- One segment of the screw on the right-hand half of a dredging auger. It moves silt toward the middle, where a pump takes it.
- Seen from the right-hand end, the auger turns clockwise.
- Tube: 76.1 outside diameter. Five equal segments end to end cover it from 50 to 500 mm right of the middle.
- Nearest fixed parts: a stone guard 173 from the axis, and bolt heads 171 from it.
- Stones up to 38 mm pass through, so at least 45 must stay clear outside the screw.
- The motor stalls at 235 N m, possibly with a stone against a single segment.
- Abrasive silt, under water.
- 150 a year.

Clockwise from the right, a left-hand screw carries silt inward, so that fixes the hand. The radius is 125, which leaves 48 to the stone guard.

Five segments over 450 mm are 90 each. I let each make half a turn, a pitch of 180. The blank is then an open ring sector, about 167 degrees, which a laser cuts from 8 mm S700MC and a press forms to the helix. A full turn would need a blank that nearly closes on itself, and twice the depth in the press.

The bore is 76.5, so the segment slides along the tube with 0.2 all round. It is 0.2 short of 90 along the axis, which leaves a gap for the seam to the next one. Those butt seams matter: a stone that stalls the auger pushes on one edge, and the neighbours help to hold it. How well they do is to be tested with stones.

A stall sets the plate's thickness and steel: it puts 235 / 0.125 = 1880 N on the rim, which at a slope of 12.9 degrees and a friction of 0.3 presses the stone square on the plate with 3645 N, 87 out from the tube. If that spreads at 45 degrees, 174 of the root carry it where the screw runs on both ways, and a 5 mm plate would see 6 x 3645 x 87 / (174 x 5²) = 437 MPa, where S235 yields at 235. At the screw's two ends a corner stands free, only 87 of the root help, and it would be 875 MPa. So the segments are 8 mm S700MC, which yields at 700 and sees 342 MPa at the ends, or 549 if the friction is only 0.1. That last figure rules out S355 of the same thickness.

S700MC takes this bend cold, as the tightest radius is 80, at the root. But it needs (8 / 5)² x 700 / 235 = 7.6 times the press force of 5 mm S235, and springs back more. The butt edges are ground to a bevel on both faces, so that the seams go through the 8 mm. All is welded without preheat and in thin runs, since much heat softens this steel. The test with stones must also watch the tube, whose wall takes the bending from a plate that doesn't give.

Along the tube the root measures 10, so the first segment reaches 5 past its start, to 45 from the middle. The two paddles there end at 45 as well. I ask their designer to make them 86 wide instead of 90, which leaves 2 between.

The model, in CadQuery:

```python
"""Left-hand flight."""

import math
import cadquery as cq

FIT_UP = 0.2  # gap round a plate that is set into others and welded
AUGER_D = 250
AUGER_PITCH = 180
FLIGHT_T = 8  # S700MC: a stone can stall the motor against a free corner
AUGER_TUBE_D = 76.1
FLIGHT_BORE = AUGER_TUBE_D + 2 * FIT_UP
left_hand = True

radii = (FLIGHT_BORE / 2, AUGER_D / 4, AUGER_D / 2)
top = [(r, FLIGHT_T / 2 * math.hypot(1, AUGER_PITCH / (2 * math.pi * r))) for r in radii]
bottom = [(r, -z) for r, z in top]
helix = cq.Wire.makeHelix(AUGER_PITCH, AUGER_PITCH / 2 - FIT_UP, radii[1], lefthand=left_hand)

result = (
    cq.Workplane("XZ")
    .moveTo(*bottom[0])
    .threePointArc(bottom[1], bottom[2])
    .lineTo(*top[2])
    .threePointArc(top[1], top[0])
    .close()
    .sweep(helix, isFrenet=True)
)
```
